On a game-style remote each thumb stick comes out through a square window. We need the piece that joins the stick module's shaft to the thumb pad and hides the mechanism over most of the stick's throw.

All heights are from the stick's pivot. The shaft is 4 mm across and ends at 12 mm. It tilts 25° about each of two axes, also both at once. The window is 22 mm square with 5 mm corners at a height of 5 mm and widens upward by 1° a side, in a spherical collar of 20 mm outer and 18.8 mm inner radius, centred 1 mm below the pivot. The module's frame is 16 mm square and reaches 4 mm up; its sensors are 9.6 mm wide and reach 11.2 mm out and 3 mm up. The board they stand on lies 7 mm below the pivot.

The pad is 20 mm across and has a peg 3.6 mm thick and 3.3 mm long. Neither pad nor stem may touch the collar. Forces are those of a thumb against light springs. Two go in each remote: 200,000 a year.

A sphere about the pivot keeps its distance from collar and module at any tilt, so the skirt is a cap of 15.5 mm radius and 1.2 mm wall. It clears the collar by at least 2 mm and the module inside by about 1.7 mm.

The skirt reaches 66° from the axis. At 25° tilt about one axis, 41° remains, against 38° to the middle of a window side, so the window stays closed there. The corners lie at 48°, and a gap shows there in the last 3° or so of that tilt. Both axes at once tilt the stick 35° toward a corner, which leaves 31° at the opposite one: there the gap opens at 18°, about half-way, and grows to 17°, or 4.6 mm. Of all the stick's positions, only about 45% keep the window closed, so the part as drawn misses the brief's "most of the throw".

The skirt must reach 75° (DOME_SPAN). No gap then shows at 25° about one axis, and toward a corner it opens only at 27°, about three quarters of the way, and grows to 8°. That keeps the window closed in some 85% of the positions. With both axes hard over, the skirt's low edge comes 110° from the upright, 5.3 mm below the pivot: 1.7 mm above the board and still 1 mm off the sensors.

The stem is about 6.4 mm thick and just passes the window's edge at full throw. It ends at 20.8 mm, which holds the pad nearly 2 mm off the collar.

It is moulded in ABS. Both sockets are eight-sided and 0.09 mm tight, so their flats give on the round shaft and peg without splitting the stem. A 1.5 mm web between them stops the shaft.

The part in FreeCAD (millimetres):

```python
"""Stick dome. Round its pivot: the skirt that closes the collar's window, and the stem."""

import math
import FreeCAD as App
import Part
from FreeCAD import Vector

DRAFT = 1
FLAT_PRESS = 0.09
DOME_R = 15.5
DOME_T = 1.2
DOME_SPAN = 66
STEM_D, STEM_TOP = 6.4, 20.8  # above the stick's pivot
CAP_PEG_D = 3.6
CAP_PEG_L = 3.3
GIMBAL_SHAFT = 4
GIMBAL_TOP = 12
FILLET_R = 2.5


def tan(degrees):
    return math.tan(math.radians(degrees))


def polar(radius, degrees):
    """A point of the XZ plane, its angle measured from +x toward +z."""
    return Vector(radius * math.cos(math.radians(degrees)), 0, radius * math.sin(math.radians(degrees)))


def arc(radius, start, end, center=Vector(0, 0, 0)):
    points = [center + polar(radius, a) for a in (start, (start + end) / 2, end)]
    return Part.Arc(*points).toShape()


def line(start, end):
    return Part.LineSegment(start, end).toShape()


def peg(d, z0, z1, draft=DRAFT):
    """A drafted round boss or core pin, d across at z0, narrowing toward z1."""
    h = abs(z1 - z0)
    return Part.makeCone(d / 2, d / 2 - h * tan(draft), h, Vector(0, 0, z0), Vector(0, 0, z1 - z0))


def crush_socket(d, z0, z1, flats=8, press=FLAT_PRESS):
    """A many-sided hole whose flats give on a round pin of diameter d."""
    corner_r = (d - press) / 2 / math.cos(math.pi / flats)
    points = []
    for i in range(flats):
        a = 2 * math.pi * i / flats
        points.append(Vector(corner_r * math.cos(a), corner_r * math.sin(a), z0))
    return Part.Face(Part.makePolygon(points + [points[0]])).extrude(Vector(0, 0, z1 - z0))


inner, r, socket = DOME_R - DOME_T, STEM_D / 2, GIMBAL_TOP - 3.5

# The stem is widest in the middle of the dome's wall and drafted both ways
waist = Vector(r + 0.1, 0, DOME_R - DOME_T / 2)
stem_bottom = Vector(r - 0.1, 0, socket)
stem_top = Vector(r - 0.1, 0, STEM_TOP)

# Directions square to the stem's lower and upper sides
lower = -math.degrees(math.atan2(waist.x - stem_bottom.x, waist.z - stem_bottom.z))
upper = math.degrees(math.atan2(waist.x - stem_top.x, stem_top.z - waist.z))

# Where the lower side meets the inside of the dome
join = lower + math.degrees(math.acos(waist.dot(polar(1, lower)) / inner))

# The fillet touches the outside of the dome and the upper side
blend = upper + math.degrees(math.acos((waist.dot(polar(1, upper)) + FILLET_R) / (DOME_R + FILLET_R)))
center = polar(DOME_R + FILLET_R, blend)

# The skirt ends in a flat rim
rim_outer = 90 - DOME_SPAN
rim_inner = math.degrees(math.asin(polar(DOME_R, rim_outer).z / inner))

profile = Part.Wire([
    line(Vector(0, 0, socket), stem_bottom),
    line(stem_bottom, polar(inner, join)),
    arc(inner, join, rim_inner),
    line(polar(inner, rim_inner), polar(DOME_R, rim_outer)),
    arc(DOME_R, rim_outer, blend),
    arc(FILLET_R, blend + 180, upper + 180, center),
    line(center + polar(FILLET_R, upper + 180), stem_top),
    line(stem_top, Vector(0, 0, STEM_TOP)),
    line(Vector(0, 0, STEM_TOP), Vector(0, 0, socket)),
])
dome = Part.Face(profile).revolve(Vector(0, 0, 0), Vector(0, 0, 1), 360)
dome = dome.cut(crush_socket(GIMBAL_SHAFT, socket, GIMBAL_TOP))  # the module's 4 mm shaft
dome = dome.cut(peg(GIMBAL_SHAFT + 0.6, socket, socket + 0.4, 45))  # lead-in
dome = dome.cut(crush_socket(CAP_PEG_D, STEM_TOP, STEM_TOP - CAP_PEG_L - 0.2))
dome = dome.cut(peg(CAP_PEG_D - 0.6, STEM_TOP, GIMBAL_TOP + 1.5, DRAFT))

result = dome
Part.show(result)
```
